The ABS guard under a robot's brush has two sliding latches with springs, and this piece shuts them in. Measured from the middle between the latches, along and across their common centreline, each latch is 7.6 mm wide and starts 26 mm out; its upright bolt begins at 50 mm and moves in by 4 mm when pinched. The bolt's hook catches the housing 53 mm out, and a ledge of the guard 33 mm out holds the latch's inner part from below. The latches' tops lie 1.6 mm below the face of the brush housing, which closes down over the guard. The guard's rear wall stands 4.7 mm behind the centreline, and guide walls, from 33 to 52 mm out, end 5.4 mm ahead of it. Their tops, and those of the springs' troughs from 10 to 22 mm out, lie 1.5 mm below the housing's face. When the guard hangs in a parcel drop, the housing pulls up on each hook with about 12 N. Dust and hair are all around, owners never open it, and 100,000 are needed a year.

One flat plate covers both latches and both springs, so there is one piece to place. It is injection moulded in ABS, the guard's own material, and can therefore be welded on without screws, for which there is no height.

The thickness follows from the gap: 1.6 mm less 0.1 mm above the latches and 0.1 mm below the housing leaves 1.4 mm. The latches slide under it. When the guard's weight pulls on a bolt, the plate's end and the guard's ledge keep the latch from tipping. The hook lies beyond the plate, so the latch levers on the plate's end with 12 × (53 − 33) / (45.7 − 33) = 19 N.

The plate ends 45.7 mm from the middle, 0.3 mm short of a bolt that is fully pinched. Across, it reaches from 4.5 mm behind the centreline, just clear of the rear wall, to 5.4 mm ahead, flush with the guides, on which it rests as it does on the springs' troughs. Beside the latches only its front edge is welded, so the load peels the weld there. The weld's strength under 19 N at each end is to be tested.

CAD program (build123d, mm):

```python
"""Latch cover, drawn where it lies in the robot: the middle between the latches is at x = -2.6, y = -63.3.
Ahead is +y, up is +z, and the housing's face is at z = 17.5."""

from build123d import *

DRAFT = 0.6
ROLLER_X = -2.6
GUARD_TOP = 17.5
LATCH_Y = -63.3
LATCH_W = 7.6
LATCH_TRAVEL = 4
LATCH_COVER_Z = 16
LATCH_BOLT_X = 52


def rect(x0, x1, y0, y1, r=0):
    with BuildSketch() as s:
        with Locations(((x0 + x1) / 2, (y0 + y1) / 2)):
            RectangleRounded(abs(x1 - x0), abs(y1 - y0), r) if r else Rectangle(abs(x1 - x0), abs(y1 - y0))
    return s.sketch


def prism(plans, z0, z1, lean=DRAFT, on=Plane.XY):
    """Sketches extruded from z0 to z1, their sides drafted inward by lean."""
    way, solids = Vector(0, 0, z1 - z0), []
    for face in (f for plan in (plans if isinstance(plans, list) else [plans]) for f in plan.faces()):
        solid = Solid.extrude(Pos(0, 0, z0) * face, way)
        if lean:
            solid = solid.draft([f for f in solid.faces() if abs(f.normal_at().Z) < 0.5], Plane((0, 0, z0), z_dir=way), lean)
        solids.append(on.location * solid)
    return solids


def pad(plans, z0, z1, lean=DRAFT, on=Plane.XY):
    add(prism(plans, z0, z1, lean, on))


reach = LATCH_BOLT_X - 2 - LATCH_TRAVEL - 0.3
with BuildPart() as p:
    pad(rect(ROLLER_X - reach, ROLLER_X + reach, LATCH_Y - 4.5, LATCH_Y + LATCH_W / 2 + 1.6), LATCH_COVER_Z, GUARD_TOP - 0.1, 0)

result = p.part
```
